Every cable from the controller plugs into the back of a welding robot's base. One panel holds the sockets and closes the box.

- Window in the casting: 504 x 86 mm. Round it, M6 threads at 0, 129 and 258 to each side of the middle, 54 above and below.
- A foam gasket, squeezed to 2 mm, lies between.
- Sockets, set in from behind and screwed from the front, with their nose, square flange, and screw pitch and size:
  - three of 58, flange 70, pitch 56, M4
  - one of 50, flange 64, pitch 50, M4
  - one of 40, flange 52, pitch 42, M4
  - four of 28, flange 38, pitch 30, M3
  - one of 16, flange 28, pitch 21, M3
- The sockets come wired and are fitted before the panel goes on, so all flanges must pass the window.
- IP54; heavy cables are pulled and plugged here.
- The motors' sockets, of 58 and 28, carry 200 V, and the one of 50 carries the weld current at 500 V. The base is earthed.
- The shop's tumbler takes pieces up to 300 long.

The flanges fill most of the window, so the layout comes first. The three large sockets stand in a row, 78 apart, with 8 between their flanges. The four of 28 stand in two pairs, one above the other, at one end. The other three follow in order of size at the other end. All flanges stay at least 2 mm inside the window.

The panel is 540 x 132 in 5 mm mild steel. It has to press the foam between screws 129 apart and take the pull of the cables, with ten large holes in it.

The laser cuts the outline, the ten screw holes of 6.6 and the socket holes, each 1 mm over its nose. The 40 small holes for the flanges are drilled, 4.5 for M4 and 3.4 for M3. The panel is too long for the tumbler, so a router breaks its outline by 0.4 on both faces before the powder coat.

The coat and the foam part the panel from the base, and a loose core behind it could make it live under the hand that plugs a cable. So it has an earth stud on its back, M6 and 16 long, at mid-height and 147 from the middle, in the gap of 24 between the flanges of the small and the large sockets. The stud is welded on after the router's work, and a cap keeps it free of the coat. A 16 mm² wire runs from the stud to the base, and is screwed on before the panel closes the box. The base's designer is asked for an M8 thread in the box's floor, with a bare face, for this wire alone.

The model, in build123d:

```python
"""Connector panel."""

import math
from typing import NamedTuple
from build123d import *

GROUND = Location()
LEAD = 0.8  # lead-in chamfer of seats, spigots and open holes
EDGE = 0.4  # chamfer of the cut edges of pieces that are too large to tumble
CLEARANCE = {3: 3.4, 4: 4.5, 5: 5.5, 6: 6.6, 8: 9, 10: 11, 12: 13.5, 16: 17.5}
PLATE = 5


def polar(r, angle):
    return r * math.cos(math.radians(angle)), r * math.sin(math.radians(angle))


def circle(r, count, start=0):
    return [polar(r, start + 360 * k / count) for k in range(count)]


def grid(xs, ys):
    return [(x, y) for x in xs for y in ys]


def on(place, spots, z=0):
    return [place * Pos(x, y, z) for x, y in spots]


def outline(corners):
    """A face from corners (x, y) or (x, y, radius)."""
    edges, ends = [], []
    for k, corner in enumerate(corners):
        before, here, after = (Vector(*c[:2]) for c in (corners[k - 1], corner, corners[(k + 1) % len(corners)]))
        if len(corner) < 3 or not corner[2]:
            ends.append((here, here))
            continue
        a, b = (before - here).normalized(), (after - here).normalized()
        half = math.radians(a.get_angle(b)) / 2
        run = corner[2] / math.tan(half)
        ends.append((here + a * run, here + b * run))
        edges.append(Edge.make_three_point_arc(ends[-1][0], here + (a + b).normalized() * corner[2] * (1 / math.sin(half) - 1), ends[-1][1]))
    edges += [Edge.make_line(p[1], q[0]) for p, q in zip(ends, ends[1:] + ends[:1]) if (p[1] - q[0]).length > 1e-6]
    face = Face(Wire(edges))
    return face if face.normal_at().Z > 0 else -face


def oblong(x0, x1, y0, y1, r=0):
    return [(x0, y0, r), (x1, y0, r), (x1, y1, r), (x0, y1, r)]


def turned(profile, place=GROUND):
    """A profile of (r, z) corners revolved about z."""
    return Solid.revolve(outline(profile).moved(Location(Plane.XZ)), 360, Axis.Z).moved(place)


def cut(*tools):
    add(list(tools), mode=Mode.SUBTRACT)


class Bore(NamedTuple):
    """A drilled hole, into the work against its place's z: tapped, reamed or with a flat floor."""

    place: Location
    d: float
    depth: float
    tap: float = 0
    thread: float = 0
    pitch: float = 0
    flat: bool = False
    ream: bool = False
    above: float = 0  # how far the work may stand over the place
    lead: bool = False

    def solid(self):
        r, point = self.d / 2, 0 if self.flat else 0.3 * self.d
        outer = self.tap / 2 or r
        mouth = [(outer + LEAD, self.above), (outer, self.above - LEAD)] if self.lead else [(outer, self.above)]
        thread = [(outer, -self.thread), (r, -self.thread)] if self.tap else []
        return turned([(0, self.above), *mouth, *thread, (r, -self.depth), (0, -self.depth - point)], self.place)


def drilled(places, d, depth, **how):
    return [Bore(p, d, depth, **how) for p in places]


def machine(seats, bores):
    """Cuts milled faces, if there are any, and holes."""
    for seat in seats:
        cut(seat.solid())
    cut(*(bore.solid() for bore in bores))


class Motor(NamedTuple):
    """AC servo motor. Its flange face lies at z = 0, the shaft points to +z, the sockets to +y."""

    name: str
    bought: str
    square: float
    pilot: float
    pcd: float
    screw: tuple  # thread, length
    flange: float
    length: float  # flange face to the end of the brake housing
    cap: tuple  # encoder cap: across, high
    shaft: tuple  # across, long
    key: tuple  # DIN 6885: wide, proud of the shaft
    draw: int  # thread in the shaft's end
    bearing: tuple  # bore, outside, width
    plug: float
    box: tuple  # the two ends of the power socket's box
    torque: float  # rated, N m
    grams: tuple  # of each of its parts

    @property
    def holes(self):
        return circle(self.pcd / 2, 4, 45)

    @property
    def cord(self):
        """Of the O-ring round its pilot."""
        return 2 if self.square > 100 else 1.5


LARGE = Motor("Large motor", "AC servo motor 5.5 kW 200 V 42 A, 1500 rpm rated and 4000 at most, 180 flange, short shaft, with 24 V brake of 72 N m and absolute encoder",
              180, 114.3, 200, (12, 35), 20, 229, (124, 36), (35, 60), (10, 3), 12, (40, 80, 18), 58, (-160, -100), 35, (11200, 10600, 5600, 270, 190, 2000, 260, 340, 10))
SMALL = Motor("Small motor", "AC servo motor 2.5 kW 200 V 16 A, 3000 rpm rated and 5000 at most, 100 flange, with 24 V brake of 12 N m and absolute encoder",
              100, 95, 115, (8, 22), 12, 146, (86, 34), (22, 45), (6, 2.5), 8, (25, 47, 12), 28, (-100, -40), 7.96, (2700, 2000, 1400, 54, 42, 900, 70, 150, 7))
PANEL_SCREWS = grid((-258, -129, 0, 129, 258), (-54, 54))
SIGNAL = 16  # thread of an encoder plug
ENCODERS, WELD = 40, 50  # noses of the socket that all six encoders share, and of the weld current's
SHELLS = {LARGE.plug: (70, 56, 4), WELD: (64, 50, 4), ENCODERS: (52, 42, 4), SMALL.plug: (38, 30, 3), SIGNAL: (28, 21, 3)}  # by the nose: the square flange, the pitch of its screws, their thread


class Socket(NamedTuple):
    """A flanged socket, screwed behind a plate. No two of one nose have the same code, so each takes only its own plug (IEC 60204-1, 13.4.5)."""

    d: float
    code: int
    spot: tuple

    @property
    def screw(self):
        return SHELLS[self.d][2]

    @property
    def holes(self):
        """About its own middle."""
        return grid(*[(-SHELLS[self.d][1] / 2, SHELLS[self.d][1] / 2)] * 2)


PANEL = oblong(-270, 270, -66, 66, 6)
EARTH_STUD_AT, EARTH_STUD = Pos(-147, 0, 0), (6, 16)  # welded on the back, between the small and the large sockets, and kept free of the coat: thread, length
PANEL_SOCKETS = {
    "J1 power": Socket(LARGE.plug, 1, (-22, 0)), "J2 power": Socket(LARGE.plug, 2, (-100, 0)), "J3 power": Socket(LARGE.plug, 3, (56, 0)),
    **{name: Socket(SMALL.plug, code, spot) for code, (name, spot) in enumerate(zip(("J4 power", "J5 power", "J6 power", "gun motor"), grid((-178, -226), (-22, 22))), 1)},
    "weld": Socket(WELD, 1, (132, 0)), "encoder": Socket(ENCODERS, 1, (194, 0)), "gun signal": Socket(SIGNAL, 4, (236, 0)),
}


def socket_screws(back, sockets, m):
    """On the face of the plate whose back is given."""
    return [p for s in sockets.values() if s.screw == m for p in on(back * Pos(*s.spot), s.holes, PLATE)]


def socket_bores(back, sockets):
    return [b for m in (3, 4) for b in drilled(socket_screws(back, sockets, m), CLEARANCE[m], PLATE + 1)]


def cut_outs(sockets):
    return [([s.spot], s.d + 1) for s in sockets.values()]


PANEL_BORES = socket_bores(GROUND, PANEL_SOCKETS)
edge = EDGE
sketch = PANEL
thick = PLATE
holes = [(PANEL_SCREWS, CLEARANCE[6]), *cut_outs(PANEL_SOCKETS)]
bores = PANEL_BORES
edge = edge

with BuildPart() as piece:
    with BuildSketch():
        add(sketch if isinstance(sketch, Face) else outline(sketch))
        for spots, across in holes:
            with Locations(*spots):
                Circle(across / 2, mode=Mode.SUBTRACT)
    extrude(amount=thick)
    if edge:
        chamfer([e for face in piece.faces().filter_by(Plane.XY) for e in face.outer_wire().edges()], edge)
    if bores:
        machine([], bores)
    m, length = EARTH_STUD
    add(turned([(0, 1), (m / 2, 1), (m / 2, LEAD - length), (m / 2 - LEAD, -length), (0, -length)], EARTH_STUD_AT))  # drawn 1 into the plate, so that the two are one solid

result = piece.part
```
